Inside the turning flange of a robot tool changer, eight wires from a slip ring must be joined to a plug that leads to the tool's contacts. Design the board that joins them. Take x outward from the swivel axis and y across.

- Flange: a bay 12.5 mm wide, from x = -16 to 22 mm. Ledges 6 mm wide, centred on x = 20 mm and ending at y = ±10.5 mm, have M2 threads at y = ±7.5 mm.
- Slip-ring wires: eight AWG28, soldered in. Some rise from behind through a 6 mm wide slot beyond x = 21 mm.
- Plug: eight-pole JST SH, 1 mm pitch, header mouth at x = 11.5 mm, reached through a 20 mm bore on the axis.
- Plug leads: a 2.5 mm cable tie must anchor them near x = 2 mm. Their moving loop needs the bay below x = -1 mm.

Each line carries 0.5 A at 30 V. 10 to 50 °C; 400 a year.

Eight soldered wires and a small header call for a printed circuit board, so this is 1.6 mm FR4, etched, drilled and cut out of a panel.

The body is 12 mm wide and leaves 0.25 mm a side in the bay. Two ears, 5.5 mm wide, lie on the ledges, with 2.4 mm holes for the M2 screws.

The eight 0.6 mm wire holes keep the header's 1 mm pitch but alternate between x = 18 and 19.4 mm. In a single row only 0.4 mm would remain between holes; staggered, it is 1.1 mm. A 6 mm wide notch in the outer edge lets the wires from behind come up to them.

At the inner end a tab stands in the middle of the 20 mm bore, where the tie can be reached. Its neck is 4 mm wide and 3 mm long for the 2.5 mm tie, and a 6.4 mm wide head stops the tie slipping off. The tab ends at x = -0.7 mm, which leaves the loop its room.

CAD program (OpenSCAD, mm):

```openscad
// Lead board.

$fn = 96;

SLOT_W = 6;
BAY_W = 12.5;
LEAD_SCREW_R = 20;
LEAD_SCREW_Y = 7.5;
LEAD_PLAY = 0.25;
LEAD_CORNER = 0.5;
LEAD_SCREWS = [for (side = [-1, 1]) [LEAD_SCREW_R, side * LEAD_SCREW_Y]];
HEADER_PITCH = 1;
// plated holes for the rings' leads
LAND_HOLE = 0.6;
LAND_R = 18;
LAND_STAGGER = 1.4;
LAND_RIM = 1.2;
LANDS = [for (i = [0:7]) [LAND_R + LAND_STAGGER * (i % 2), HEADER_PITCH * (3.5 - i)]];
// a 2.5 cable tie goes round the neck of a tab
TAB_R = 2;
TAB_NECK = 4;
TAB_GAP = 3;
TAB_HEAD = 1.2;
BOARD_T = 1.6;
BOARD_HOLE = 2.4;
eps = 0.01;

// rectangle from x = 0, centred on y
module strip(length, width) {
    translate([0, -width / 2]) square([length, width]);
}

module round_corners(r) {
    offset(r = r) offset(delta = -r)  // outer corners
        offset(r = -r) offset(delta = r)  // inner corners
            children();
}

module lead_outline() {
    root = TAB_R + TAB_GAP / 2;
    ear = SLOT_W - 2 * LEAD_PLAY;
    round_corners(LEAD_CORNER)
        difference() {
            union() {
                translate([root, 0]) strip(LEAD_SCREW_R - root, BAY_W - 2 * LEAD_PLAY);
                translate([root - TAB_GAP, 0]) strip(TAB_GAP, TAB_NECK);
                // keeps the tie on the neck
                translate([root - TAB_GAP - TAB_HEAD, 0]) strip(TAB_HEAD, TAB_NECK + 2 * TAB_HEAD);
                hull()
                    for (p = LEAD_SCREWS)
                        translate(p) circle(d = ear);
            }
            // the rear rings' leads rise through this notch
            translate([LAND_R + LAND_STAGGER + LAND_RIM, 0]) strip(ear, SLOT_W);
        }
}

module holes(d, places) {
    for (p = places)
        translate([p[0], p[1], -eps]) cylinder(d = d, h = BOARD_T + 2 * eps);
}

difference() {
    linear_extrude(BOARD_T) lead_outline();
    holes(BOARD_HOLE, LEAD_SCREWS);
    holes(LAND_HOLE, LANDS);
}
```
